A drone's arm folds through 135° on a hinge whose moving half is a hollow aluminium tongue, and the leads that come out of the tongue's end need something to bend over. With the origin at the middle of the window in the end face, x along the window and z out of the tongue, the window is 23 × 10.8 mm with 2.6 mm corners, the hinge axis lies at x = 20.5, z = −5.2, and the surrounding slot is 14 mm wide, begins at x = −14.2 and leaves 3 mm in front of the tongue. Two 5 mm leads and one of 3 mm pass through, put in with a 15.6 × 8.2 mm plug fitted; 2,000 a year are needed, for damp and dusty use.

Folding bends the leads toward the hinge axis, so this side of the opening matters most. There the wall sweeps out in an 8 mm radius, a horn on which the folded leads lie. The opposite end has 2.4 mm and the long sides 1.5 mm, since the leads hardly bend that way.

The horn needs length, so the flange is lopsided: it runs from x = −12.5 to 19. It is 13.2 mm wide in the 14 mm slot and 2.5 mm thick, which leaves 0.5 mm in front of it.

The radius also needs depth, and the 8 mm spigot gives it. The spigot is glued into the window with 0.1 mm all round. The way through is 16.2 × 8.8 mm at the flange and tapers by half a degree, so the plug still passes at the narrow end.

PA6 is moulded to this shape in one shot, and it is kind to cable sleeving.

The part in CadQuery (millimetres):

```python
"""Tongue bush."""

import math
import cadquery as cq

GLUE_GAP = 0.1
WINDOW = (23, 10.8, 2.6)
LEAD_WAY, LEAD_DRAFT, BUSH_FLANGE = (16.2, 8.8), 0.5, 2.5
MOUTH_ROUND = 2.4
TONGUE_FLANGE, TONGUE_SPIGOT, TONGUE_ROUND, TONGUE_HORN = (-12.5, 19, 6.6), 8, 1.5, 8  # the flange's two ends and its half width; folded, the leads lie on the horn
SPIGOT_ROUND = (1.8, 0.4)


def slope(angle):
    return math.tan(math.radians(angle))


def outline(corners):
    """A sketch through corners (x, y) or (x, y, radius)."""
    points = [c[:2] for c in corners]
    sketch = cq.Sketch().polygon(points + points[:1])
    for x, y, *radius in corners:
        if radius:
            sketch = sketch.reset().vertices(cq.selectors.NearestToPointSelector((x, y, 0))).fillet(radius[0])
    return sketch.reset()


def lead_way(spigot, ends, sides):
    """The way through a bush, flared at both mouths; ends, sides: the radii of its four walls at the flange."""
    flares = []
    for plane, size, rounds, lip, over in zip(("XZ", "YZ"), LEAD_WAY, (ends, sides), SPIGOT_ROUND, (0.1, 0.05)):
        top, bottom = BUSH_FLANGE + over, -spigot - over
        narrow = size / 2 - (top - bottom) * slope(LEAD_DRAFT)
        right, left = (
            [(way * x, *rest) for x, *rest in ((20, bottom - 1), (20, bottom), (narrow, bottom, lip), (size / 2, top, radius), (20, top), (20, top + 1))]
            for way, radius in zip((1, -1), rounds)
        )
        flares.append(cq.Workplane(plane).placeSketch(outline(right + left[::-1])).extrude(21, both=True))
    return flares[0].intersect(flares[1])


def lead_bush(flange, spigot, ends, sides):
    """z = 0 is the underside of the flange; x runs along the window."""
    length, width, corner = WINDOW
    window = (
        cq.Sketch()
        .rect(length - 2 * GLUE_GAP, width - 2 * GLUE_GAP)
        .vertices()
        .fillet(corner - GLUE_GAP)
        .reset()
    )
    plug = cq.Workplane("XY").placeSketch(window).extrude(spigot, taper=LEAD_DRAFT).mirror("XY")
    return (
        cq.Workplane("XY")
        .placeSketch(flange)
        .extrude(BUSH_FLANGE, taper=1)
        .faces(">Z")
        .edges()
        .fillet(0.5)
        .union(plug)
        .cut(lead_way(spigot, ends, sides))
    )


far, near, half = TONGUE_FLANGE

result = lead_bush(outline([(far, -half, 3), (near, -half, 2), (near, half, 2), (far, half, 3)]), TONGUE_SPIGOT, (TONGUE_HORN, MOUTH_ROUND), (TONGUE_ROUND, TONGUE_ROUND))
```
